The roof of a pump chamber, which also carries the valves. Datum: chamber axis, underside z 0.

Below, it clamps a rubber diaphragm's rim onto a metal deck, outside a 48 mm chamber. At the top of the stroke the 26 mm hub stands at 2.3 mm (it rocks, and its edge reaches about 2.45 mm) and the web crests at about 3.4 mm at 17.5 mm radius. The deck has 2.7 mm locating holes at (±27.5, 16).

Above lie a 1 mm rubber valve sheet with 2.5 mm holes at (7.5, −13) and (7.5, 7), and a 62 mm square cover, which has 2.7 mm holes at the same two places. M3 screws pass through on a 50 mm square. The sheet's flaps are 6 mm wide and rooted toward +x. The inlet flap, centred at (−5, −9), opens 1.5 mm down; the outlet flap closes onto your part at (−5, 9).

Dead volume spoils the vacuum, 75 kPa. Moist air, under 70 °C. 3,000 a year.

Seats, pegs and a curved dish in one piece suit injection moulding. PPS-GF40 takes up almost no water and stays stiff at 70 °C, so the valve seat stays flat.

The dish follows the raised diaphragm, with 0.25 mm over the middle of the hub and about 0.2 mm over its rocking edge and the web, to keep dead volume low. The plate is 6.5 mm thick, which leaves about 2 mm of floor where the inlet flap's 1.5 mm pocket lies over the dish.

Both ports are 4 mm. The inlet port sits at x −1.5, near the flap's root, because the open flap's tip would cover a hole under its centre. The outlet port is right under its flap.

Outside the chamber, the top is cored 2.5 mm deep between ribs and screw bosses, to even out the walls. Tapered pegs, 3.5 mm long, fit the deck and carry the valve sheet. The deck pegs are off centre, so the plate can't go on turned round.

The model, in CadQuery:

```python
"""Chamber plate."""

import math

import cadquery as cq

CLEAR_M3 = 3.4
DRAFT = 1
THROW = 2
CHAMBER_D = 48
HUB_D = 26
SQUEEZE = 0.3
EDGE_R = 1
HEADROOM = 0.25
HEAD = 62
HEAD_R = 6
HEAD_PITCH = 50
DECK_BORE = CHAMBER_D - 2 * EDGE_R
HEAD_SCREWS = [(x * HEAD_PITCH / 2, y * HEAD_PITCH / 2) for x in (-1, 1) for y in (-1, 1)]
PEG_D = 2.5
PEG_H = 3.5
DECK_PEGS, VALVE_PEGS = [(-27.5, 16), (27.5, 16)], [(7.5, -13), (7.5, 7)]  # off centre, so the head goes together one way only
PLATE_T = 6.5
RIM = 2
CORING = 2.5
CORING_R = 0.7
DISH = [(HUB_D / 2, 2.65), (15, 3.15), (17.5, 3.6), (20, 2.95), (22, 1.6), (23, 0.65), (CHAMBER_D / 2 + 0.3, 0)]  # (radius, height)
PORT_X = -5
PORT_Y = 9
PORT_D = 4
FLAP_W = 6
FLAP_R = 1.5
FLAP_ROOT = 6
FLAP_GAP = 0.8
INLET_LIFT = 1.5
PASSAGE_X = -1.5


def flap_room():
    """The flap with the gap round it."""
    return (
        cq.Workplane(origin=(PORT_X - FLAP_W / 2 - FLAP_GAP, -PORT_Y, PLATE_T - INLET_LIFT))
        .box(FLAP_W / 2 + FLAP_GAP + FLAP_ROOT, FLAP_W + 2 * FLAP_GAP, INLET_LIFT, centered=(False, True, False))
        .edges("|Z and <X")
        .fillet(FLAP_R + FLAP_GAP)
        .faces("<Z")
        .edges()
        .fillet(CORING_R)
    )


def coring_outline(z, inset=0):
    """One quarter of the room inside the rim and the screw bosses, between two ribs and the solid round middle over the chamber."""
    rib = RIM / 2 + inset
    rim = HEAD / 2 - RIM - inset
    screw = HEAD_PITCH / 2
    boss_r = 4 + inset
    boss = screw - boss_r
    boss_mid = screw - boss_r * math.sqrt(0.5)
    deck_r = DECK_BORE / 2 + inset
    deck = math.sqrt(deck_r**2 - rib**2)
    deck_mid = deck_r * math.sqrt(0.5)
    return (
        cq.Workplane(origin=(0, 0, z))
        .moveTo(deck, rib)
        .lineTo(rim, rib)
        .lineTo(rim, boss)
        .lineTo(screw, boss)
        .threePointArc((boss_mid, boss_mid), (boss, screw))
        .lineTo(boss, rim)
        .lineTo(rib, rim)
        .lineTo(rib, deck)
        .threePointArc((deck_mid, deck_mid), (deck, rib))
        .close()
        .val()
    )


def head_coring():
    """A quarter of the coring, with draft and a rounded floor."""
    floor = coring_outline(PLATE_T - CORING, CORING * math.tan(math.radians(DRAFT)))
    room = cq.Solid.makeLoft([floor, coring_outline(PLATE_T)])
    return cq.Workplane(obj=room).faces("<Z").edges().fillet(CORING_R)


def dish():
    """Follows the diaphragm at the top of its stroke, about 0.2 clear of the web and of the rocking hub."""
    return (
        cq.Workplane("XZ")
        .spline(DISH, tangents=[(1, 0), (4, -1)])
        .lineTo(0, 0)
        .lineTo(0, SQUEEZE + THROW + HEADROOM)
        .close()
        .revolve(360, (0, 0, 0), (0, 1, 0))
    )


plate = (
    cq.Workplane()
    .placeSketch(cq.Sketch().rect(HEAD, HEAD).vertices().fillet(HEAD_R))
    .extrude(PLATE_T, taper=DRAFT)
)

coring = head_coring()
for angle in (0, 90, 180, 270):
    plate = plate.cut(coring.rotate((0, 0, 0), (0, 0, 1), angle))

plate = plate.cut(dish()).cut(flap_room())

plate = (
    plate.pushPoints([(PASSAGE_X, -PORT_Y), (PORT_X, PORT_Y)])
    .circle(PORT_D / 2)
    .cutThruAll()
    .pushPoints(HEAD_SCREWS)
    .circle(CLEAR_M3 / 2)
    .cutThruAll()
)

for x, y in DECK_PEGS:
    plate = plate.union(
        cq.Workplane(obj=cq.Solid.makeCone(PEG_D / 2, PEG_D / 2 - 0.1, PEG_H, cq.Vector(x, y, 0), cq.Vector(0, 0, -1)))
    )
for x, y in VALVE_PEGS:
    plate = plate.union(
        cq.Workplane(obj=cq.Solid.makeCone(PEG_D / 2, PEG_D / 2 - 0.1, PEG_H, cq.Vector(x, y, PLATE_T), cq.Vector(0, 0, 1)))
    )

result = plate
```
